- This shaft carries a small wheel that runs in the bore of a thin steel ring and also pushes that ring open twice per cycle.
- Datum: the ring's middle plane, z = 0, with z toward the lever that carries the shaft. The ring is 3.8 mm wide. A rebate in its bore, 0.5 mm deep, runs from its front face at z = -1.9 to z = -1.0 and takes the rim of the guide disc.
- Tyre: 24 mm outside, 9 mm bore, from z = -1.1 to 2.0, bonded on.
- A separate guide disc, 24.6 mm across, closes the front at z = -1.1; it has a central hole for an M3 countersunk screw.
- Bearings: two flanged ball bearings 5 × 16 × 5, pressed in from both faces of the lever at z = 6 and 18. Their 1 mm flanges lie outside those faces.
- The ring needs guiding sideways on the lever's side too.
- Load: about 60 N across the tyre when opening, 2.5 N when running at 6,000 rpm.
- Clean indoor air; enamelled wire passes close by.
- Needed: 60 a year.

Wheel seat, side guide and journal must run true to each other at 6,000 rpm, so I turn them as one piece in stainless steel 303, which cuts cleanly and needs no plating.

The 9 mm hub takes the tyre. Behind it a 25 mm flange, 1.5 mm thick, starts at z = 2.0. That leaves the ring 0.1 mm of side play and covers its edge by about 0.6 mm. A 7.5 mm shoulder ends at z = 5 and touches only the bearing's inner ring.

The journal is ground to 5.004 mm for a light press. The tyre's middle stands 7 mm ahead of the first bearing's middle, so 60 N gives 60 × 7.05 / 12.3 = 34 MPa there, which is low for this steel.

At z = 19, flush with the far bearing, a groove of 4 mm diameter takes a retaining clip, with 1.5 mm of land behind it. The front end is tapped M3, 6.5 mm deep, for the guide disc.

CAD program (FreeCAD, mm):

```python
"""Opener wheel shaft."""

import math
import FreeCAD as App
import Part
from FreeCAD import Vector

Z = Vector(0, 0, 1)
PITCH = {2.5: 0.45, 3: 0.5, 4: 0.7, 5: 0.8, 6: 1, 8: 1.25, 12: 1.75}
LEAD_IN = 0.3  # chamfer of the shaft's two ends

BEARING_BORE = 5
BEARING_FLANGE = (18, 1)
JOURNAL_D = BEARING_BORE + 0.004
CLIP_GROOVE = 4
CLIP_W = 0.8
CLIP_LAND = 1.5
RING_W = 3.8
REBATE_X = -1
WHEEL_HUB = 9
WHEEL_X = (REBATE_X - 0.1, RING_W / 2 + 0.1)
WHEEL_FLANGE_D = 25
INNER_FLANGE_T = 1.5
SHOULDER_D = 7.5
HEAD_SUNK = 0.3
LOOP_X = -4  # the plane of the guide disc's front face
WHEEL_SCREW = (3, 8, WHEEL_X[0] - LOOP_X - HEAD_SUNK)  # diameter, length, grip
LEVER_X = (6, 18)


def half_section(corners):
    """The face of a round piece, as (radius, z), to be revolved about z."""
    points = [Vector(r, 0, z) for r, z in corners]
    return Part.Face(Part.makePolygon(points + points[:1]))


def thread_depth(d, length, grip):
    return math.ceil(2 * (length - grip + 1.5 * PITCH[d])) / 2


def tap(d, length, grip, seat):
    """The cutter of a blind tapped hole up along z, with the drill three pitches deeper."""
    r, core = d / 2, round(d - PITCH[d], 2) / 2
    start = seat + grip
    end = start + thread_depth(d, length, grip)
    floor = end + 3 * PITCH[d]
    tip = floor + core * math.tan(math.radians(31))
    section = [(0, start), (r, start), (r, end), (core, end), (core, floor), (0, tip)]
    return half_section(section).revolve(Vector(0, 0, 0), Z, 360)


def journal(start, end, clip):
    """The half section of a 5 mm bearing seat from start to a chamfered end, with a clip's groove at clip."""
    r = JOURNAL_D / 2
    groove = [(r, clip), (CLIP_GROOVE / 2, clip), (CLIP_GROOVE / 2, clip + CLIP_W), (r, clip + CLIP_W)]
    return [(r, start), *groove, (r, end - LEAD_IN), (r - LEAD_IN, end), (0, end)]


def wheel_shaft(seats):
    """Hub, inner flange and journal in one, along z from the ring's plane; a clip holds it behind its bearings."""
    (end_face, face), back = WHEEL_X, WHEEL_X[1] + INNER_FLANGE_T
    shoulder, clip = seats[0] - BEARING_FLANGE[1], seats[1] + BEARING_FLANGE[1]
    section = [
        (0, end_face),
        (WHEEL_HUB / 2 - LEAD_IN, end_face),
        (WHEEL_HUB / 2, end_face + LEAD_IN),
        (WHEEL_HUB / 2, face),
        (WHEEL_FLANGE_D / 2, face),
        (WHEEL_FLANGE_D / 2, back),
        (SHOULDER_D / 2, back),
        (SHOULDER_D / 2, shoulder),
        *journal(shoulder, clip + CLIP_W + CLIP_LAND, clip),
    ]
    shaft = half_section(section).revolve(Vector(0, 0, 0), Z, 360)
    return shaft.cut(tap(*WHEEL_SCREW, LOOP_X + HEAD_SUNK))


result = wheel_shaft(LEVER_X)
Part.show(result)
```
